Body of a hydraulic wrist joint for a pool robot: light, 207 bar, 600 N m peak. Datum: joint axis Z at mid-height, X back along the arm; mm.
- A single-vane shaft sweeps a chamber 86 across, z ±28, its seals rubbing on the wall. Journals are 40; a bush 44 × 10 goes in below.
- A fixed abutment stands on 6 mm dowels at (36, ±6); the vane stops on 8 mm dowels at (10.6, ±33.4).
- The cap, 110 across, has a 90 spigot that bottoms at z 28, and sixteen M5 holes on a 99 circle.
- Moving cheeks pass at z ±46. A ring sensor, 62 by 76, faces the lower one.
- Fixed cheeks, 90 apart, carry the body on M8 screws at x 54, z ±8.5 and ±25.5.
- The next joint's barrel begins at x 75.
- Two M10×1 ports, ISO 6149, take a holding valve. Its body is 16 along X, 50 along Y and 20 high, and its two cartridges, 30 apart, screw through it into the ports.

Four a year.

Pressure, a sliding seal and low weight lead to 7075-T6, milled and bored from a billet and hard anodised so that the seals run on a hard face.

The barrel is 110 mm across, with a 12 mm wall round the chamber. A cap screw's hole leaves 7 mm of it: 20.7 × 43 / 7 = 127 MPa. The cap lands on a 2 mm wide step at z 28, which closes the chamber's corner. The floor has the bush's seat, a recess for a hub seal, seats for the dowels and a ring groove for the sensor, with a slot for its lead.

A flat-sided tail runs back to x 72 and takes the cheeks' screws in its sides. It ends 3 mm short of the next barrel, so no hose fits there. The ports therefore open downward at x 64, y ±15. Drillings of 4 mm lead from them to the chamber on either side of the abutment; their outer ends are plugged.

The part in FreeCAD (millimetres):

```python
"""Wrist yaw housing."""

import math
import FreeCAD as App
import Part
from FreeCAD import Vector

LINK_W = 90
BARREL_R = 55
HALF = LINK_W / 2
CHAMBER_R, HUB_R, CHAMBER_W, JOURNAL_R, BUSH_R, BUSH_L, CAP_T = 43, 24, 56, 20, 22, 10, 10
VANE_T = 12
DOWEL_X = 36
DOWEL_Y = 6
CAP_PCD = 99
CAP_SEAT = CHAMBER_R + 2
HUB_SEAL = 2
TAIL_FROM, TAIL_TO, TAIL_SCREW_X, TAIL_ROW, PORT_Y, SIDE_PORT_X = 34, 72, 54, (-25.5, -8.5, 8.5, 25.5), 15, 64
TAIL = HALF - CAP_T
CHAMBER = CHAMBER_W / 2
GLAND_R = JOURNAL_R + 0.05
DOWEL_DEPTH = 7.3
WRIST_STOP = 91
STOP_DOWEL_R = 35
STOP_DOWEL_D = 8
RESOLVER_IN, RESOLVER_OUT, RESOLVER_DEPTH = 31, 38, 7
PLAY = 0.025  # a side, off the shaft
TAIL_HALF, TAIL_UNDER = HALF - 2 * PLAY, TAIL - 8 * PLAY
PORT_CONES = {10: (11.1, 1.6, 12), 20: (21.8, 2.4, 15)}  # ISO 6149-1: mouth, depth and angle of the O-ring's cone
PITCH = {3: 0.5, 4: 0.7, 5: 0.8, 6: 1, 8: 1.25, 10: 1.5, 12: 1.75, 16: 2, 20: 2.5}
CENTRE = [(0, 0)]


def polar(r, angle, about=(0, 0)):
    return about[0] + r * math.cos(math.radians(angle)), about[1] + r * math.sin(math.radians(angle))


def bolt_circle(d, count, first=0):
    return [polar(d / 2, first + 360 * k / count) for k in range(count)]


def half_section(profile):
    """Corners (r, z)."""
    points = [Vector(r, 0, z) for r, z in profile]
    return Part.Face(Part.makePolygon(points + points[:1]))


def turn(profile):
    return half_section(profile).revolve(Vector(0, 0, 0), Vector(0, 0, 1), 360)


def sleeve(r0, r1, z0, z1):
    return [(r0, z0), (r1, z0), (r1, z1), (r0, z1)]


def on_face(side, level, points):
    """Places on the face that looks toward side, Z out of it. Points: the two other coordinates, in the order x, y, z."""
    k, out = "XYZ".index(side[1]), [0, 0, 0]
    out[k] = 1 if side[0] == "+" else -1
    z_dir = Vector(*out)
    x_dir = Vector(0, 1, 0) if k == 0 else Vector(1, 0, 0)
    turned = App.Rotation(x_dir, z_dir.cross(x_dir), z_dir, "ZXY")
    return [App.Placement(Vector(*p[:k], level, *p[k:]), turned) for p in points]


def cut_at(body, places, tool):
    return body.cut([tool.transformed(place.toMatrix()) for place in places])


def drill(body, side, level, points, d, depth):
    tool = Part.makeCylinder(d / 2, depth, Vector(0, 0, -depth))
    return cut_at(body, on_face(side, level, points), tool)


def tap(body, side, level, points, m, depth, pitch=None):
    """A blind thread, its core hole three pitches deeper."""
    pitch = pitch or PITCH[m]
    body = drill(body, side, level, points, m, depth)
    return drill(body, side, level, points, round(m - pitch + 0.01, 1), depth + 3 * pitch)


def lead_in(body, side, level, points, d, size=0.5):
    tool = Part.makeCone(d / 2 - size, d / 2 + size, 2 * size, Vector(0, 0, -2 * size))
    return cut_at(body, on_face(side, level, points), tool)


def cones(body, side, level, points, profile):
    """A round hollow at each point; its profile counts from the face."""
    return cut_at(body, on_face(side, level, points), turn(profile))


def seal_cone(body, side, level, points, m):
    mouth, depth, angle = PORT_CONES[m]
    return cones(body, side, level, points, [(0, 0), (0, -depth - 0.5), (m / 2, -depth - 0.5), (mouth / 2 - depth * math.tan(math.radians(angle)), -depth), (mouth / 2, 0)])


def port(body, side, level, points, d, depth):
    """ISO 6149 port M10x1, and the drilling behind it."""
    body = tap(body, side, level, points, 10, 10, 1)
    body = seal_cone(body, side, level, points, 10)
    return drill(body, side, level, points, d, depth)


CAP_SCREWS = bolt_circle(CAP_PCD, 16, 11.25)
STOP_DOWELS = [polar(STOP_DOWEL_R, s * (180 - WRIST_STOP - math.degrees(math.asin((VANE_T + STOP_DOWEL_D) / 2 / STOP_DOWEL_R)))) for s in (-1, 1)]


def dowels(vanes):
    return [(s * DOWEL_X, y) for s in (1, -1)[:vanes] for y in (-DOWEL_Y, DOWEL_Y)]


def dowel_seats(body, side, level, vanes):
    """For the abutments' dowels, and for the two on which a single vane stops."""
    body = drill(body, side, level, dowels(vanes), 6.1, DOWEL_DEPTH)
    if vanes == 1:
        body = drill(body, side, level, STOP_DOWELS, STOP_DOWEL_D + 0.1, DOWEL_DEPTH)
    return body


def resolver_recess(body, z):
    return body.cut(turn(sleeve(RESOLVER_IN - 1, RESOLVER_OUT + 0.1, z, z + RESOLVER_DEPTH)))


vanes = 1
side_ports = True

outline = [
    (0, -BARREL_R), (TAIL_FROM, -BARREL_R), (TAIL_FROM, -TAIL_HALF), (TAIL_TO, -TAIL_HALF),
    (TAIL_TO, TAIL_HALF), (TAIL_FROM, TAIL_HALF), (TAIL_FROM, BARREL_R), (0, BARREL_R), (0, -BARREL_R),
]
tail = Part.Face(Part.makePolygon([Vector(x, y, -TAIL_UNDER) for x, y in outline])).extrude(Vector(0, 0, TAIL + TAIL_UNDER))
barrel = Part.makeCylinder(BARREL_R, HALF + TAIL, Vector(0, 0, -HALF))
housing = barrel.fuse(tail).removeSplitter()

housing = drill(housing, "+Z", TAIL, CENTRE, 2 * CHAMBER_R, TAIL + CHAMBER)  # its edge stays sharp; the seals go in through a tapered sleeve that stands in the cap's seat
housing = drill(housing, "+Z", TAIL, CENTRE, 2 * CAP_SEAT, TAIL - CHAMBER)
housing = lead_in(housing, "+Z", TAIL, CENTRE, 2 * CAP_SEAT, 1)
housing = drill(housing, "+Z", -CHAMBER, CENTRE, 2 * HUB_R, HUB_SEAL)
housing = drill(housing, "-Z", -HALF, CENTRE, 2 * GLAND_R, HALF)
housing = lead_in(housing, "+Z", -CHAMBER - HUB_SEAL, CENTRE, 2 * GLAND_R)
housing = drill(housing, "-Z", -HALF, CENTRE, 2 * BUSH_R, BUSH_L)
housing = lead_in(housing, "-Z", -HALF, CENTRE, 2 * BUSH_R)
housing = dowel_seats(housing, "+Z", -CHAMBER, vanes)
housing = tap(housing, "+Z", TAIL, CAP_SCREWS, 5, 13)
housing = resolver_recess(housing, -HALF)
housing = housing.cut(Part.makeBox(TAIL_TO - RESOLVER_OUT + 2, 6, RESOLVER_DEPTH, Vector(RESOLVER_OUT - 2, -3, -HALF)))  # way for the resolver's lead
slot = Part.makeBox(TAIL_TO + 5 - CHAMBER_R - 1, 6, CAP_T + 4, Vector(CHAMBER_R + 1, -3, -HALF))
upright = [e for e in slot.Edges if abs(e.CenterOfMass.z + HALF - (CAP_T + 4) / 2) < 0.01]
housing = housing.cut(slot.makeFillet(2.9, upright)).removeSplitter()
for side, s in (("+Y", 1), ("-Y", -1)):
    housing = tap(housing, side, s * TAIL_HALF, [(TAIL_SCREW_X, z) for z in TAIL_ROW], 8, 17)
ends = [(-PORT_Y, 0), (PORT_Y, 0)]
if side_ports:
    housing = drill(housing, "+X", TAIL_TO, ends, 4, TAIL_TO - TAIL_FROM)
    housing = port(housing, "-Z", -TAIL_UNDER, [(SIDE_PORT_X, y) for y, _ in ends], 4, TAIL + 2)
else:
    housing = port(housing, "+X", TAIL_TO, ends, 4, TAIL_TO - TAIL_FROM)

result = housing
Part.show(result)
```
